Two of these per fixture, 120 a year, join the supply leads to a winding. Each carries pulses of 12 kA for 0.2 ms, 32 A rms, and is pushed sideways by its twin with about 40 N. I want one shape for both sides.

The part lies in a pocket in the underside of an insulating plate: 40 x 12.2 mm, 4 mm deep, with 2.5 mm corner radii. Along the pocket's centreline, from its middle, are the M6 ring lug of the lead at -10.5, an M4 thread in the plate at +1.5 and the winding's M4 ring lug at +12. Both lugs are bolted on from below, with screws that reach 6.8 mm (M6) and 6.7 mm (M4) past the lug. They mustn't press on the plate. The earthed floor is 22 mm below the plate, and the lugs with their screws need 11.2 mm of that.

The lug screws set the thickness. At 8 mm the bar gives them full thread, and they end inside it without touching the plate. It then stands 4 mm out of its pocket, which lifts the lugs clear of the plate and leaves 6.8 mm of air between the screws and the floor.

The bar is sawn from 12 x 8 mm flat copper, a stock section that fits the pocket with 0.1 mm on each side. The pocket's walls take the 40 N and keep the bar from turning, so one screw holds it. At 35 mm length it clears the pocket's corner radii.

All three holes go right through on the centreline: M6 and M4 threads for the lugs, and 4.5 mm clearance for the fixing screw. So the same bar serves both sides. At the M6 hole 48 mm2 remain, which is 0.7 A/mm2 rms. Tin keeps the contact faces from oxidizing.

CAD program (CadQuery, mm):

```python
"""Bus bar."""

import cadquery as cq

CLEAR = {1.6: 1.8, 3: 3.2, 4: 4.5, 5: 5.5, 6: 6.6}
BAR_L, BAR_W, BAR_T, BAR_X = 35, 12, 8, -12
TAIL_LUG_X, BAR_SCREW_X, LUG_X = 0, -10.5, -22.5
BAR_HOLES = {6: (LUG_X - BAR_X, 0), 4: (TAIL_LUG_X - BAR_X, 0), CLEAR[4]: (BAR_SCREW_X - BAR_X, 0)}

bar = cq.Workplane("XY").box(BAR_L, BAR_W, BAR_T)
for d, place in BAR_HOLES.items():
    bar = bar.faces(">Z").workplane(origin=(0, 0, 0)).pushPoints([place]).hole(d)

result = bar
```
